Behind a robot's front bumper shell, this part slides 20 mm straight back when hit; from the axle's middle (x right, y rearward, z above the floor, mm) it rests at z = 71 and runs on fixed upright 12 mm bushes at (0, -206), (±105, -158) and (±105, -38). The shell is screwed on at (±28, -252), (±200, -157) and (±220, -127), three 12 mm sensors look down at (0, -252) and (±192, -135), two return springs press at x = ±22, z = 85, y = -186, a rubber buffer between them takes the last 3 mm of the stroke, and two switches ride along beside the bushes at y = -158. Ties for the leads snap into 4.8 mm holes at (±150, -166) and (±70, -137), and into one above the springs at x = 0, z = 110. It has to clear 24 mm posts at (±60, -195) and pass between walls at x = ±90, which begin at y = -95, and suspension blocks from ±130 to ±170, which begin at y = -125; the shell, 275 to each side, takes 300 N rearward up to z = 135 and 200 N downward at y = -255; 150 a year.

A hit at a corner must not jam the slide, so the guide has to be long. Two tongues, 28 wide, reach back between walls and blocks to the rear bushes, 168 behind the nose bush. At a friction of 0.25 only a push 168 / (2 × 0.25) = 336 off the middle would lock it, and the shell ends at 275.

These three bushes run in slots 12.4 wide. The two at y = -158 stand in windows 16 wide, so they hold the plate down without fighting the others.

The plate is 3 mm S235, laser cut. A flange 80 wide and 46 high is bent up for the springs, the buffer and the upper tie. Notches 40 wide go round the posts and leave 7 ahead of them at full stroke.

Those notches make the weakest places. A 300 N push high on the shell is estimated to raise about 200 MPa there. S235 yields at 235; softer deep-drawing sheet could stay bent. This is to be tested.

The model, in build123d:

```python
"""Bumper carrier."""

import math
from build123d import *

def cos(a):
    return math.cos(math.radians(a))


def tan(a):
    return math.tan(math.radians(a))


def both(points):
    """Each point and its twin on the left."""
    return [(s * p[0], *p[1:]) for s in (1, -1) for p in points]


SHEET = 2
BEND_R = 2
FLOOR_Z = 60
FLOOR_T = 6
FLOOR_TOP = FLOOR_Z + FLOOR_T
BUMP, WASHER_T, BOW_T = 20, 5, 3
BOW_Z = FLOOR_TOP + WASHER_T
BOW_TOP = BOW_Z + BOW_T
BOW = ((40, -266), (84, -263), (119, -210), (163, -199), (186, -177), (200, -174), (222, -146), (240, -112), (175, -112), (175, -151), (128, -151))
BOW_TONGUE = ((128, -126), (120, -112), (120, -24), (92, -24), (92, -126), (62, -126), (62, -150))
BOW_NOTCH = ((80, -170), (80, -222), (68, -234), (52, -234), (40, -222))  # round the castor's post
PUSH_Y, PUSH_HALF, PUSH_H = -186, BOW_NOTCH[-1][0], 46  # rear face of the carrier's upturned flange
NOSE_GUIDE, REAR_GUIDES, GUIDE_SIDE = (0, -206), both([(105, -38)]), 0.4  # their bushes roll in slots, with so much play
FLANK_GUIDES, GUIDE_FLOAT = both([(105, -158)]), 2  # these only hold the carrier down, and stand in wide windows
GUIDE_D = 12
GUIDE_PIN, GUIDE_PLAY = (8, 16), 1.2  # an ISO 7379 screw's steel shoulder takes its preload, and leaves bush and carrier this play
GUIDE_H = WASHER_T + BOW_T + GUIDE_PLAY / 2
GUIDE_HEAD = (24, GUIDE_PIN[1] - GUIDE_H - GUIDE_PLAY / 2)
RETURN_X = 22
RETURN_Z = 85
SWITCH_HOLES = ((-11.1, 5.15), (11.1, -5.15))
SWITCH_HINGE = (-11.5, 8.2)
LEVER_FACE = 0.9
LEVER_TILT = 6.9
SWITCH_HELD, SWITCH_REACH, SWITCH_TRIM = 5.8, 18, 3  # a flank guide's head holds the lever down; set in slots to let go within 2 of stroke
FLOOR_SENSORS = [*both([(192, -135)]), (0, -252)]
SENSOR_D = 12
BRACE_SCREWS = both([(28, -252)])
LUG_REACH = 16
BUMPER_LUGS, BUMPER_WALL = (52, 60), 270.3
TIE_HOLE = 4.8
BOW_TIES = {"right outer": (150, -166, 70, 7), "right inner": (70, -137, 90, 7), "left outer": (-150, -166, -70, 7), "left inner": (-70, -137, 90, 7)}
PUSH_TIE = (0, 110)


def inset_line(points, inset):
    """A chain of straight lines, moved to its left."""
    ways = [(Vector(*b) - Vector(*a)).normalized() for a, b in zip(points, points[1:])]
    lefts = [Vector(-w.Y, w.X) for w in (ways[0], *ways, ways[-1])]
    moved = [Vector(*p) + (a + b) * (inset / (1 + a.dot(b))) for p, a, b in zip(points, lefts, lefts[1:])]
    return [(p.X, p.Y) for p in moved]


CLEAR = {3: 3.4, 4: 4.5, 5: 5.5, 6: 6.6, 10: 10.5}  # holes for screws
CLINCH = {4: (5.4, 7.9, 2), 5: (6.4, 8.7, 2), 6: (8.75, 11, 4)}  # shank and hole, body, height


def circles(*groups):
    """A sketch of holes; each group is a diameter and its places."""
    with BuildSketch() as holes:
        for d, places in groups:
            with Locations(*places):
                Circle(d / 2)
    return holes.sketch


def folded(points, t=SHEET, r=BEND_R):
    """The section of a bent sheet: the points run along one face, with the metal on their left."""
    other = inset_line(points, t)
    with BuildSketch() as section:
        Polygon(*points, *other[::-1], align=None)
        for a, b, c, twin in zip(points, points[1:], points[2:], other[1:]):
            left = (Vector(*b) - Vector(*a)).cross(Vector(*c) - Vector(*b)).Z > 0
            for corner, radius in ((b, r + t * left), (twin, r + t * (not left))):
                fillet(section.vertices().sort_by_distance((*corner, 0))[0], radius)
    return section.sketch


def lug_place(bearing, wall, z, axis_y=0):
    return Pos(0, axis_y, z) * Rot(0, 0, bearing) * Pos(0, LUG_REACH - wall - axis_y)


def spots(places):
    return [(p.position.X, p.position.Y) for p in places]


SIDES = (1, -1)  # +x, then -x
BOW_LUGS = [lug_place(s * b, BUMPER_WALL, BOW_TOP) for s in SIDES for b in BUMPER_LUGS]
LEVER_SLOPE = LEVER_TILT - SWITCH_HELD
SWITCH_BEHIND = SWITCH_HINGE[1] + SWITCH_REACH * tan(LEVER_SLOPE) + (GUIDE_HEAD[0] / 2 + LEVER_FACE) / cos(LEVER_SLOPE)
SWITCH_AT = (FLANK_GUIDES[0][0] + SWITCH_HINGE[0] + SWITCH_REACH, FLANK_GUIDES[0][1] + SWITCH_BEHIND)
SWITCH_SPOTS = both([(SWITCH_AT[0] - x, SWITCH_AT[1] - y) for x, y in SWITCH_HOLES])

root = PUSH_Y - 2 * BOW_T
side = [*BOW, *BOW_TONGUE, *BOW_NOTCH, (PUSH_HALF, root)]
with BuildPart() as carrier:
    with BuildSketch(Plane.XY.offset(BOW_Z)) as plate:
        Polygon(*side, *[(-x, y) for x, y in side[::-1]], align=None)
        fillet(plate.vertices().filter_by(lambda v: abs(v.Y - root) > 0.1), 4)
        with Locations(*[(x, y - BUMP / 2) for x, y in (NOSE_GUIDE, *REAR_GUIDES)]):
            SlotOverall(BUMP + GUIDE_D, GUIDE_D + GUIDE_SIDE, rotation=90, mode=Mode.SUBTRACT)
        with Locations(*[(x, y - BUMP / 2) for x, y in FLANK_GUIDES]):
            RectangleRounded(GUIDE_D + 2 * GUIDE_FLOAT, GUIDE_D + BUMP + GUIDE_FLOAT, 4, mode=Mode.SUBTRACT)
        with Locations(*SWITCH_SPOTS):
            SlotCenterToCenter(SWITCH_TRIM, CLEAR[3], rotation=90, mode=Mode.SUBTRACT)
        add(circles((CLEAR[5], spots(BOW_LUGS) + BRACE_SCREWS), (SENSOR_D + 0.5, FLOOR_SENSORS), (TIE_HOLE, [at[:2] for at in BOW_TIES.values()])), mode=Mode.SUBTRACT)
    extrude(amount=BOW_T)
    with BuildSketch(Plane.YZ):
        add(folded([(root - 6, BOW_Z), (PUSH_Y, BOW_Z), (PUSH_Y, BOW_Z + PUSH_H)], BOW_T, BOW_T))
    extrude(amount=PUSH_HALF, both=True)
    with BuildSketch(Plane.XZ.offset(-PUSH_Y)):
        add(circles((CLINCH[4][0], both([(RETURN_X, RETURN_Z)])), (TIE_HOLE, [PUSH_TIE])))
    extrude(amount=BOW_T, mode=Mode.SUBTRACT)

result = carrier.part
```
